A steel cover band, 10 mm wide, is lifted as a carriage passes and has to be laid flat again behind it. This part does that, pressed down by a spring.

- Heights are from the band's top, which is flush with the surface around it.
- It sits in a window in the carriage, 10.3 mm along the travel by 9.7 mm across, with 3 mm corner radii.
- At 7.0 the window widens to 13.3 mm across, which makes a ledge on each side. A lid closes it at 10.5.
- Spring: 4.2 mm outside, 7 mm long when fitted under the lid, about 6 N.
- It must not fall out when the carriage is lifted off.
- Up to 1 m/s both ways, dry, with dust and chips.
- 400 a year.

Sliding dry on steel at 1 m/s under only 6 N calls for acetal, milled with the sole first.

The body is 10 × 9.4 mm with 3 mm corners, so it moves up and down in its window with 0.15 mm of play a side. A 0.6 mm chamfer all round the sole lets the band run under it from either direction.

Two ears, 13 mm across and 1.5 mm thick, keep it in the carriage. In use they hang 0.8 mm above the ledge, so the spring still presses the sole onto the band until 0.8 mm has worn away.

The wiper is 9.3 mm high, which leaves 1.2 mm under the lid. The 7 mm spring therefore sits in a hole 5.8 mm deep and 4.6 mm wide, with 3.5 mm of acetal left below it.

The part in build123d (millimetres):

```python
"""Wiper."""

import math
from build123d import *

DRILL_TIP = math.tan(math.radians(20))  # point of a 140 degree drill, per mm of radius
LEAD = 0.3
DECK_Z = 46
LAND_Z = 56.5
WIPER_L = 10
WIPER_W = 9.4
WIPER_R = 3
WIPER_H = 9.3
WIPER_LEAD = 0.6
EAR_W = 13
EAR_T = 1.5
SPRING_L = 7
SPRING_HOLE = 4.6
SPRING_HOLE_DEEP = DECK_Z + WIPER_H - LAND_Z + SPRING_L


def facing(at, way):
    """A place whose z points along way: out of the mouth of a hole, or up a screw."""
    return Plane(origin=at, z_dir=way).location


def mouths(points, way):
    return Locations(*[facing(p, way) for p in points])


def turned(profile, axis=Axis.Z):
    """A solid of revolution from (radius, place along the axis)."""
    with BuildPart() as body:
        with BuildSketch(Plane.XZ):
            Polygon(*(profile if axis == Axis.Z else [(x, r) for r, x in profile]), align=None)
        revolve(axis=axis)
    return body.part


def hole(*steps, lead=0.0, point=False):
    """A hole down from each current location, in steps of (diameter, depth), with a lead-in and a drill's point if asked for."""
    r = steps[0][0] / 2
    profile, level = [(0, 0), (r + lead, 0)], -lead
    for d, depth in steps:
        profile += [(d / 2, level)] * bool(level) + [(d / 2, -depth)]
        level = -depth
    add(turned(profile + [(0, level - point * steps[-1][0] / 2 * DRILL_TIP)]), mode=Mode.SUBTRACT)


with BuildPart() as wiper:
    with BuildSketch():
        RectangleRounded(WIPER_L, WIPER_W, WIPER_R)
    extrude(amount=WIPER_H)
    chamfer(wiper.edges().group_by(Axis.Z)[0], WIPER_LEAD)
    with BuildSketch(Plane.XY.offset(WIPER_H)):  # ears keep it in the carriage
        RectangleRounded(WIPER_L, EAR_W, WIPER_R)
    extrude(amount=-EAR_T)
    with mouths([(0, 0, WIPER_H)], (0, 0, 1)):
        hole((SPRING_HOLE, SPRING_HOLE_DEEP), lead=LEAD)

result = wiper.part
```
